The battery of an indoor robot slides in lengthwise on a tray. Something has to keep it from jumping on door sills, yet let it slide in and out without being undone. Heights are from the floor sheet, widths from the battery's centreline.

- Battery: 5.3 kg, 180 wide, top at 166 mm.
- Tray: 188 wide, under the battery.
- Two foam pads, 36 x 36 x 10 mm, at ±60, are glued to this part over the battery. They should hang 2 mm clear of it.
- Upward jolt: 2 g, or 104 N, through the pads.
- Fixing points: M5 threads in the floor sheet at ±128, on one line across.
- Cables run across the top of this part and then under a plate at 213 mm.
- 40 a year.

Since the battery has to slide beneath it, this is a fixed hoop and not a belt that is tightened. Its underside follows from the stack: 166 for the battery, 2 for the gap and 10 for the foam make 178 mm.

I fold it from one strip of 5052, 40 mm wide, so that the 36 mm pads fit on it. Two legs stand 228 mm apart inside, well clear of the tray, and end in outward feet with 5.5 mm holes at ±128. Four bends make the whole part, with no joints.

The 104 N jolt arrives at the two pads, each 54 mm from a leg. Taken as a simple beam, the top sees 52 x 54 = 2.8 N m. In 2 mm sheet that is 105 MPa, which the alloy bears. 1.5 mm would see 187 MPa, close to yield.

CAD program (FreeCAD, mm):

```python
"""Battery strap. A fixed hoop that keeps the battery from jumping; the battery slides under its pads."""

import FreeCAD as App
import Part
from FreeCAD import Vector

CLEAR = {3: 3.4, 4: 4.5, 5: 5.5, 6: 6.6, 8: 9, 10: 11, 12: 12.3, 16: 16.5}
PAN_T = 3
WELL_Z = 38
WELL_TOP = WELL_Z + PAN_T
PAD_T = 4
BATTERY = (180, 165, 120)
TRAY_T = 2
TRAY_PILLAR_L = 40
TRAY_Z = WELL_TOP + TRAY_PILLAR_L
BATTERY_Z = TRAY_Z + TRAY_T + PAD_T  # from the ground, like WELL_TOP, the top of the floor sheet
BATTERY_TOP = BATTERY_Z + BATTERY[2]
STRAP_T = 2
STRAP_W = 40
STRAP_SPAN = 228
STRAP_L = 276
STRAP_SCREW_X = 128
STRAP_GAP = 2
FOAM = (36, 36, 10)
STRAP_H = BATTERY_TOP + STRAP_GAP + FOAM[2] - WELL_TOP


def pair(x, y=0):
    return [(-x, y), (x, y)]


def folded(line, t, width):
    """Folded sheet, centred on the XZ plane. line is one face, with square corners; the metal lies to its left. Inside radii are t."""
    points = [Vector(x, 0, z) for x, z in line]
    ways = [(b - a).normalize() for a, b in zip(points, points[1:])]
    lefts = [Vector(-w.z, 0, w.x) * t for w in ways]
    other = [points[0] + lefts[0], *(p + a + b for p, a, b in zip(points[1:], lefts, lefts[1:])), points[-1] + lefts[-1]]
    section = Part.Face(Part.makePolygon([*points, *other[::-1], points[0]]))
    section.translate(Vector(0, -width / 2, 0))
    sheet = section.extrude(Vector(0, width, 0))

    inner, outer = [], []
    for k in range(1, len(points) - 1):
        left_turn = ways[k - 1].cross(ways[k]).y < 0
        inner.append(other[k] if left_turn else points[k])
        outer.append(points[k] if left_turn else other[k])
    for corners, r in ((inner, t), (outer, 2 * t)):
        edges = [e for e in sheet.Edges if any(e.CenterOfMass.distanceToPoint(p) < 0.001 for p in corners)]
        sheet = sheet.makeFillet(r, edges)
    return sheet


def hat(length, span, height):
    """Line of a bridge with two feet on z = 0; span and height are inside."""
    return [(-length / 2, 0), (-span / 2, 0), (-span / 2, height), (span / 2, height), (span / 2, 0), (length / 2, 0)]


STRAP_LINE = hat(STRAP_L, STRAP_SPAN, STRAP_H)

strap = folded(STRAP_LINE, STRAP_T, STRAP_W)
for x, y in pair(STRAP_SCREW_X):
    strap = strap.cut(Part.makeCylinder(CLEAR[5] / 2, STRAP_T + 2, Vector(x, y, -1)))

result = strap
Part.show(result)
```
